We need the piece that joins the vertical axis of a small gantry to the horizontal carriage behind it, 300 a year. Datum: the lower end of the vertical module's flat back, on its centre line; the module's end block reaches 10 lower. The module's flat back is 54 wide and 245 long, with M4 threads at ±10 across, 45 and 200 up, and, for 4 mm dowels, a hole at 60 up and an upright slot at 185. The carriage face is centred 135 up. It has M5 threads at ±26 across and ±21 up and down from there, and two 3 mm dowels on the centre line at ±21, standing 4 proud. The carriage's own axis fills the space behind from 106 to 164 up. A cable-chain plate sits on your top edge at 219 up, on two M4 at ±14. The tool pushes up with 720 N, 58 in front of the module's back. The module must come off without disturbing the carriage joint.

A flat plate, 12 mm thick, milled from 6061-T6. It runs from 25 to 219 up, so the module's M4 screws lie above and below the horizontal axis, where a key reaches them from behind. Their heads sink 6 mm into the back.

The carriage's M5 screws go in from the front, with heads sunk 5.5 mm under the module. At ±26 their 9.5 mm counterbores would break out of a 54 mm plate, so it widens to 70 over a height of 66 and leaves 4.25 mm of wall.

The push gives 720 × 70 = 50 N m at the carriage face. Over screws 42 apart that is 1,200 N a pair, or 600 N each.

Two 4 mm dowels pressed into the front locate the module. Two reamed holes at the back slip over the carriage's dowels, so both axes come out square without adjustment. The top edge has two M4 threads 8 mm deep.

The model, in build123d:

```python
"""Z adapter. x runs across, y up from the datum, and z out of the front, which lies on z = 0. So UP looks to the module, DOWN to the carriage, and REAR to the top edge."""

from typing import NamedTuple
from build123d import *

REAR = (0, 1, 0)
UP = (0, 0, 1)
DOWN = (0, 0, -1)
HIGH = (Align.CENTER, Align.CENTER, Align.MAX)
PITCH = {2.5: 0.45, 3: 0.5, 4: 0.7, 5: 0.8, 6: 1.0, 8: 1.25}
CLEARANCE = {2.5: 2.9, 3: 3.4, 4: 4.5, 5: 5.5, 6: 6.6, 8: 9.0}
COUNTERBORE = {3: 6.0, 4: 8.0, 5: 9.5}
CARRIAGE_DOWEL, MODULE_DOWEL = (3, 8), (4, 10)  # across, long; half of each is pressed in
DOWEL_FIT, DOWEL_LEAD_IN = 0.02, 0.3  # a hole is reamed so much under size to hold a dowel, and so much over to slip on it
LONG_STROKE, SHORT_STROKE = 200, 100
END_ROOM = 72.5  # from the end of a module's back to the middle of its carriage at the end of the stroke
LONG, SHORT = LONG_STROKE + 2 * END_ROOM, SHORT_STROKE + 2 * END_ROOM
BODY_W = 54
FIXING_X, FIXING_Y = 10, {LONG: (85, 175, 265), SHORT: (45, 200)}
LOCATING_Y = 60
LAND_Z = 58
TOOL_X, TOOL_Y = 21, 26  # carriage face: 4 x M5, 42 apart upright and 52 across; two dowels 42 apart
BASE_T = 10
POST_H = 184
SEAT_T = 12
POST_TOP = BASE_T + POST_H
Y_BED = POST_TOP + SEAT_T
PLATE_T = 12
FOOT_Z = Y_BED + LAND_Z
BEAM_H = 58
BEAM_Z = FOOT_Z + PLATE_T
X_AXIS_Z = BEAM_Z + BEAM_H / 2
Z_START = 170
ADAPTER_Y, ADAPTER_WING, ADAPTER_R, ADAPTER_SCREW_X = (25, 219), (70, 66), 4, 14
ADAPTER_MID = X_AXIS_Z - Z_START


class Holes(NamedTuple):
    """Holes of one kind in one face."""
    at: list  # their mouths
    out: tuple  # the way the face looks
    d: float  # drilled, reamed or thread diameter
    depth: float
    kind: str = "drilled"  # or tapped, reamed
    through: bool = False
    counterbore: tuple = None  # diameter, depth
    countersink: float = 0

    @property
    def core(self):
        """Diameter and depth of the drill under a thread."""
        return round(self.d - PITCH[self.d], 2 if self.d < 3.5 else 1), self.depth + 3 * PITCH[self.d]

    def mouths(self, below=0):
        return [Plane(Vector(p) - Vector(self.out) * below, z_dir=self.out).location for p in self.at]

    def seats(self):
        """Where the screws' heads bear."""
        return self.mouths(self.counterbore[1] if self.counterbore else 0)


def grid(xs, ys, zs):
    return [(x, y, z) for x in xs for y in ys for z in zs]


def pair(size, middle=0):
    return middle - size, middle + size


def tapped(at, out, m, depth, through=False):
    return Holes(at, out, m, depth, "tapped", through)


def reamed(at, out, d, depth, through=False):
    return Holes(at, out, round(d, 2), depth, "reamed", through, countersink=d + 2 * DOWEL_LEAD_IN)


def holding(at, out, dowel):
    return reamed(at, out, dowel[0] - DOWEL_FIT, dowel[1] / 2)


def passing(at, out, m, depth, sunk=0):
    return Holes(at, out, CLEARANCE[m], depth, through=True, counterbore=(COUNTERBORE[m], sunk) if sunk else None)


def cut(*patterns):
    """Cuts hole patterns out of the part that is being built. Threads are plain, at their major diameter."""
    for holes in patterns:
        with Locations(*holes.mouths()):
            Cylinder(holes.d / 2, holes.depth, align=HIGH, mode=Mode.SUBTRACT)
            if holes.kind == "tapped" and not holes.through:
                Cylinder(holes.core[0] / 2, holes.core[1], align=HIGH, mode=Mode.SUBTRACT)
            if holes.counterbore:
                Cylinder(holes.counterbore[0] / 2, holes.counterbore[1], align=HIGH, mode=Mode.SUBTRACT)
            if holes.countersink:
                Cone(holes.d / 2, holes.countersink / 2, (holes.countersink - holes.d) / 2, align=HIGH, mode=Mode.SUBTRACT)


def locating_ys(length):
    return LOCATING_Y, length - LOCATING_Y


ADAPTER_HOLES = passing(grid(pair(TOOL_Y), pair(TOOL_X, ADAPTER_MID), [0]), UP, 5, PLATE_T, 5.5)
ADAPTER_DOWELS = reamed(grid([0], pair(TOOL_X, ADAPTER_MID), [-PLATE_T]), DOWN, CARRIAGE_DOWEL[0] + DOWEL_FIT, PLATE_T, True)
ADAPTER_MODULE_DOWELS = holding(grid([0], locating_ys(SHORT), [0]), UP, MODULE_DOWEL)
ADAPTER_FIXING = passing(grid(pair(FIXING_X), FIXING_Y[SHORT], [-PLATE_T]), DOWN, 4, PLATE_T, 6)
ADAPTER_THREADS = tapped(grid(pair(ADAPTER_SCREW_X), [ADAPTER_Y[1]], [-PLATE_T / 2]), REAR, 4, 8)


def mirrored(half):
    """A whole outline from its right half, which runs upward."""
    return [*half, *[(-p[0], *p[1:]) for p in reversed(half)]]


def outline(corners):
    """A face through corners (x, y), or (x, y, radius) where they are rounded."""
    with BuildSketch(mode=Mode.PRIVATE) as sketch:
        with BuildLine():
            Polyline(*[c[:2] for c in corners], close=True)
        make_face()
        for corner in corners:
            if len(corner) > 2:
                fillet(sketch.vertices().sort_by_distance((*corner[:2], 0))[0], corner[2])
    face = sketch.sketch.face()
    return face if face.normal_at().Z > 0 else -face


def adapter_section():
    side, wing = BODY_W / 2, ADAPTER_WING[0] / 2
    low, high = pair(ADAPTER_WING[1] / 2, ADAPTER_MID)
    return outline(mirrored([(side, ADAPTER_Y[0], 1), (side, low, ADAPTER_R), (wing, low, 2), (wing, high, 2), (side, high, ADAPTER_R), (side, ADAPTER_Y[1], 1)]))


with BuildPart() as adapter:
    with BuildSketch():
        add(adapter_section())
    extrude(amount=-PLATE_T)
    cut(ADAPTER_HOLES, ADAPTER_DOWELS, ADAPTER_MODULE_DOWELS, ADAPTER_FIXING, ADAPTER_THREADS)

result = adapter.part
```
